- This is the gripping face of a small robot's finger; two face each other.
- It sits on a flat aluminium fingertip face, 28.6 by 8 mm. With the gripper shut, the bare faces stand 3 mm apart, and the two pads must meet in that gap.
- Each finger presses with 22 N when shut, and with up to 310 N for a second on the widest parts.
- The pair must hold a dry 1 kg steel block by friction alone.
- Used in classrooms, on workpieces that may carry a little oil.
- 600 a year. Worn pads are replaced by the college.

Friction decides the material. Two pads at 22 N must hold 9.8 N, so they need a coefficient of at least 9.8 / 44 = 0.22. Rubber on dry steel gives about 0.5, which leaves a factor of two. I choose NBR because it tolerates oil.

The pad covers the whole face, 28.6 by 8 mm, to keep the pressure low: 310 N over 228 mm² is 1.4 MPa. Half of the 3 mm gap gives a thickness of 1.5 mm.

It is laser-cut from sheet, so it needs no mould. The corners have a 1 mm radius, so that they don't start to peel. The back is plain, for bonding, and a worn pad can be scraped off and replaced.

The part in OpenSCAD (millimetres):

```openscad
// Finger pad.

$fn = 96;

DECK_T = 8;
FINGER_W = 28.6;
PAD_T = 1.5;
PAD_CORNER = 1;

module panel(x0, x1, y0, y1, corner = 0) {
    offset(r = corner)
        offset(delta = -corner)
            translate([x0, y0])
                square([x1 - x0, y1 - y0]);
}

module pad_outline() {
    panel(-FINGER_W / 2, FINGER_W / 2, -DECK_T / 2, DECK_T / 2, PAD_CORNER);
}

linear_extrude(height = PAD_T)
    pad_outline();
```
